One shaft carries both rear wheels of a small race car. The left wheel is fixed to it; the right one turns on it, beside a differential. Distances are in mm from the middle between its bearings.

- Bearings: two, 6 bore and 5 wide, outer faces at 35 left and right.
- Left: a wheel hub with 6.02 bore, from 35.1 to 64.5. An M3 set screw at 44 must drive without slipping.
- Right: a flange with 5 mm H6 bore, from 35.1 to 43.2, which must stay fast and is pushed inward with 325 N.
- Further right: two ball bearings and a thrust bearing, all of 5 bore, slide on from the end. An M5 nut sits between 64.1 and 70.3.
- Loads: 33 N at either wheel, 74 out; 0.2 N m of torque.
- The wheels must run true. One shaft a year.

Bending decides the steel. On the right the shaft must shrink to 5 mm at 35.1, where 33 N acts 38.9 mm further out. That gives 1,284/12.5 = 103 MPa; the 325 N pull adds 16 MPa, and the sharp step raises both locally. Hardened and tempered 42CrMo4 has ample reserve, and its surface resists the set screw.

The diameters follow the neighbours. The shaft is 5.99 mm through both bearings and the left hub, so they slide on. At 35.1 a shoulder takes the flange's 325 N. The next length is 5.03 mm, a press fit in the flange. It then tapers to 4.99 mm, over which the other bearings pass freely. The same diameter takes the M5 thread at the end.

A flat 8 mm long and 0.5 mm deep, centred at 44, gives the set screw a positive drive. The shaft runs from 62 left to 72 right. It is turned, milled, hardened, then ground in one setting, so that all seats share one axis.

The part in FreeCAD (millimetres):

```python
"""Rear axle."""

import FreeCAD as App
import Part
from FreeCAD import Vector

POD_IN = 29
POD_T = 6
POD_OUT = POD_IN + POD_T
AXLE_D = 6
AXLE_END_D = 5
AXLE_LEFT = 62
AXLE_RIGHT = 72
HUB_FROM = POD_OUT + 0.1
AXLE_FLAT_AT, AXLE_FLAT_L, AXLE_FLAT = 44, 8, 0.5
SPUR_AT = 41
DIFF_BALL_D = 3
RING_T = 1
RING_OFF = DIFF_BALL_D / 2 + RING_T  # from the middle of the differential's spur gear, which carries its balls, to the back of the ring that they roll on at either side


def half_section(points):
    """The (radius, z) outline of a round piece, ready to revolve."""
    outline = [Vector(r, 0, z) for r, z in points]
    return Part.Face(Part.makePolygon(outline + outline[:1]))


AXLE_MAIN_D, AXLE_PRESS_D, AXLE_SLIP_D = AXLE_D - 0.01, AXLE_END_D + 0.03, AXLE_END_D - 0.01
JOURNAL_END = SPUR_AT + RING_OFF - 0.3

main, press, slip = AXLE_MAIN_D / 2, AXLE_PRESS_D / 2, AXLE_SLIP_D / 2
axle = half_section([(0, -AXLE_LEFT), (main - 0.5, -AXLE_LEFT), (main, 0.5 - AXLE_LEFT), (main, HUB_FROM), (press, HUB_FROM), (press, JOURNAL_END - 1), (slip, JOURNAL_END), (slip, AXLE_RIGHT - 0.6),
                     (slip - 0.6, AXLE_RIGHT), (0, AXLE_RIGHT)]).revolve(Vector(0, 0, 0), Vector(0, 0, 1), 360)
axle = axle.cut(Part.makeBox(AXLE_D, AXLE_D, AXLE_FLAT_L, Vector(main - AXLE_FLAT, -AXLE_D / 2, -AXLE_FLAT_AT - AXLE_FLAT_L / 2)))

result = axle
Part.show(result)
```
